- Lid over a service opening in the top deck of a robot's turret. Fitters reach the turret's mounting screws and the cables through it.
- Opening: round, 82 mm, centred on the turret's axis.
- The deck is flat from 62 mm behind the axis to 49.5 mm ahead of it, and 53 mm to each side. The casting can be recessed to suit the lid.
- Six M3 threads: 34 mm ahead and behind at 33 mm to each side, and on the centre line 44.5 mm ahead and behind.
- The robot's arm swings above the deck, so the lid should not stand up where a cable or sleeve could catch.
- Load: a hand leaning on it during service.
- Visible from outside; dry, dusty hall.
- Quantity 1,200 a year.

Nothing here needs more than a flat plate. It is laser cut from 5052 sheet, 2 mm thick, and painted because it shows. With no bends or threads, it needs no tool at 1,200 a year.

The outline is 98 × 92 mm. That covers the 82 mm opening with at least 5 mm all round and stays on the flat part of the deck, which ends 49.5 mm ahead of the axis. The corners are rounded to 24 mm, which still leaves metal round the four outer screws.

Two millimetres is also the depth of the recess it asks for in the casting, so its top lies flush with the deck and only the low screw heads stand up.

Six 3.4 mm holes give the M3 screws 0.4 mm of play. The two on the centre line hold the front and rear edges down between the corner screws.

The part in CadQuery (millimetres):

```python
"""Hatch."""

import cadquery as cq

CLEAR = {3: 3.4}


def grid(across, high):
    return [(u * across / 2, v * high / 2) for u, v in ((1, 1), (-1, 1), (-1, -1), (1, -1))]


HATCH_THICK, HATCH_SCREWS = 2, grid(68, 66) + [(44.5, 0), (-44.5, 0)]

result = (
    cq.Workplane("XY")
    .box(98, 92, HATCH_THICK, centered=(True, True, False))
    .edges("|Z")
    .fillet(24)
    .faces(">Z")
    .workplane(origin=(0, 0, 0))
    .pushPoints(HATCH_SCREWS)
    .hole(CLEAR[3])
)
```
